Holds the free ends of three planet pins in a gear reducer. Distances count from the three posts it sits on.
- Planet pins: 10 mm, ground, on a 45 mm circle, each within a zone 0.03 mm across, standing 7.5 mm past the posts.
- Posts: six M5 threads on a 54 mm circle, in pairs 23° apart, each pair midway between two pins.
- Thrust washers, 24 mm across, rub on its face round each pin.
- A sun gear, 20 mm across its tips, must pass through the middle at assembly.
- Room: a 70 mm bore, and a fixed face 9 mm from the posts.
- Load: half of each planet's 2.1 kN, sideways on the pin; 600 rpm, in grease.
- It must come off again to change planets.
- 500 a year.

A plain disc is enough, parted from tempered 42CrMo4 bar, then drilled and reamed. Each pin presses with 1.05 kN on 10 x 7.5 mm, which is 14 MPa.

The pins' holes are reamed to 10.02 mm, a slide fit that lets the plate go on over three standing pins and come off by hand. A small mouth on each hole helps it find them. But a pin may stand 0.015 mm off its true place, and the hole gives it only 0.01 mm to each side: a plate reamed on its own can jam by 0.005 mm, before its own errors count. So the holes are first drilled undersize and given their mouths; then the plate is screwed to the posts without the pins, and its holes are bored and reamed in one setting with the pins' seats. The plate fits the posts three ways round, so a number of their own, etched on its rim and again right beside it on one post, marks the two as a pair and shows which way it goes back. Neither can be replaced alone. The designer of the carrier, which bears the posts, is asked to leave the pins' seats undersize until then, and to finish them to 9.97 mm, a press fit, through the plate's holes.

At 8 mm the plate covers the pins' full 7.5 mm and still runs 1 mm clear of the fixed face. That leaves no room for proud screw heads, so the M5 heads are sunk 5 mm, flush, with 3 mm of metal under them. The outside is 66 mm, 2 mm clear of the bore all round. The 24 mm hole in the middle lets the sun through with 2 mm to spare on each side.

CAD program (build123d, mm):

```python
"""Carrier plate."""

from collections import namedtuple
from functools import cache
from math import cos, dist, radians, sin
from build123d import *

CLEARANCE = {3: 3.4, 4: 4.5, 5: 5.5, 6: 6.6, 8: 9, 10: 11}
Tap = namedtuple("Tap", "size thread drilled")  # depths of the thread and of the core hole
EDGE = 0.5
Ring = namedtuple("Ring", "bore outside width")
NEEDLE_CAGE = Ring(10, 13, 16)  # K 10x13x16 on an h5 pin in a G6 bore
MODULE, SUN_TEETH, PLANET_TEETH, PLANETS = 1, 18, 27, 3
PLANET_ORBIT = MODULE * (SUN_TEETH + PLANET_TEETH) / 2
CAGE = 66
CAGE_BORE = 24
PLATE_THICK = 8
POST_CIRCLE, POST_SPREAD, POST_TAP, PLATE_SINK, PLATE_SINK_DEPTH = 54, 23, Tap(5, 11, 13), 9, 5
PIN = NEEDLE_CAGE.bore
DOWN = (Align.CENTER, Align.CENTER, Align.MAX)


def section(corners, origin=0):
    """Half section of a round piece as (diameter, height) points. A corner's third value is its chamfer, even or (across, along)."""
    points = []
    for k, (d, z, *chamfer_size) in enumerate(corners):
        if not chamfer_size:
            points.append((d, z - origin))
            continue
        across, along = chamfer_size[0] if isinstance(chamfer_size[0], tuple) else chamfer_size * 2
        for other in (corners[k - 1], corners[(k + 1) % len(corners)]):
            share = (across if other[1] == z else along) / dist((d / 2, z), (other[0] / 2, other[1]))
            points.append((d + (other[0] - d) * share, z + (other[1] - z) * share - origin))
    return points


def half_face(points):
    with BuildSketch(Plane.XZ) as sketch:
        with BuildLine():
            Polyline([(d / 2, z) for d, z in points], close=True)
        make_face()
    return sketch.sketch


def circle_of(diameter, count, first=0):
    """Hole centres on a pitch circle."""
    return [(diameter / 2 * cos(a), diameter / 2 * sin(a)) for a in (radians(first + 360 * k / count) for k in range(count))]


def holes(face, centres, diameter, depth, mouth=0):
    """Holes into a face of the piece that is being built, with a 90 degree mouth."""
    with Locations(face), Locations(*centres):
        Cylinder(diameter / 2, depth, align=DOWN, mode=Mode.SUBTRACT)
        if mouth:
            Cone(diameter / 2, diameter / 2 + mouth, mouth, align=DOWN, mode=Mode.SUBTRACT)


def top(z):
    return Plane.XY.offset(z)


def underside(z):
    return Plane((0, 0, z), x_dir=(1, 0, 0), z_dir=(0, 0, -1))


PIN_HOLES = circle_of(2 * PLANET_ORBIT, PLANETS)
POST_HOLES = [centre for way in (-1, 1) for centre in circle_of(POST_CIRCLE, PLANETS, 180 / PLANETS + way * POST_SPREAD / 2)]


def plate_section():
    return section([(CAGE_BORE, 0, EDGE), (CAGE, 0, 0.3), (CAGE, PLATE_THICK, EDGE), (CAGE_BORE, PLATE_THICK, EDGE)])


@cache
def make_carrier_plate():
    """The pins' holes are finished in one setting with the pins' seats in the carrier, and the two are marked as a pair."""
    with BuildPart() as plate:
        revolve(half_face(plate_section()), Axis.Z)
        holes(underside(0), PIN_HOLES, PIN + 0.02, PLATE_THICK, mouth=0.3)
        holes(top(PLATE_THICK), POST_HOLES, CLEARANCE[POST_TAP.size], PLATE_THICK)
        holes(top(PLATE_THICK), POST_HOLES, PLATE_SINK, PLATE_SINK_DEPTH)
    return plate.part


result = make_carrier_plate()
```
